- Magnetic core of a 600/5 A ring current transformer. In an overcurrent it alone must power a breaker's trip release, with no battery.
- The 50 Hz line conductor passes once through the ring. The secondary has 120 turns, wound round the core in a layer 4 mm thick.
- The release takes 260 VA at 5 A.
- Room for the bare core, about the conductor's axis: bore at least 54 mm, outside at most 134 mm, length at most 38 mm. Beyond that lie the winding and its cast resin.
- The core hangs on an outdoor pole, so weight counts.
- It is sealed in resin; air outside up to 40 °C.
- 3,000 a year, two for each breaker.

The release needs 260 VA/5 A = 52 V from 120 turns. At 1.6 T that takes 52/(4.44 x 50 x 120 x 1.6) = 0.00122 m², or 1,220 mm² of steel.

The ring has a bore of 60 mm, is 130 mm across and 36 long: 35 x 36 = 1,260 mm². The insulation between the layers takes about 4% of that, which leaves 1,210 mm² of steel: at 1.6 T only 258 VA. The core therefore has to run at up to 1.7 T, where it gives 4.44 x 50 x 120 x 1.7 x 0.00121 = 55 V, or 274 VA. The winding's own resistance takes about 1 V of it. That is a thin margin, so the output has to be tested. At 34 mm long it would give only 259 VA, even at 1.7 T.

Grain-oriented steel carries 1.7 T without saturating, but only along its grain. I therefore wind the ring from one strip: the flux follows the grain all the way round and meets no joint. Plain steel would need a larger section, and the room has only a few millimetres left.

After winding, the ring is annealed, because bending spoils the steel's magnetic properties. It weighs 0.96 x 376 cm³ x 7.65 g/cm³ = 2.8 kg.

The part in OpenSCAD (millimetres):

```openscad
// CT core.

$fn = 180;

eps = 0.01;

// bore, outside, wide: with 120 turns it gives 55 V at 1.7 T, or 274 VA at 5 A for the overcurrent release
ct_core = [60, 130, 36];

module ct_ring() {
    bore = ct_core[0];
    d = ct_core[1];
    wide = ct_core[2];
    difference() {
        cylinder(d = d, h = wide, center = true);
        cylinder(d = bore, h = wide + 2 * eps, center = true);
    }
}

ct_ring();
```
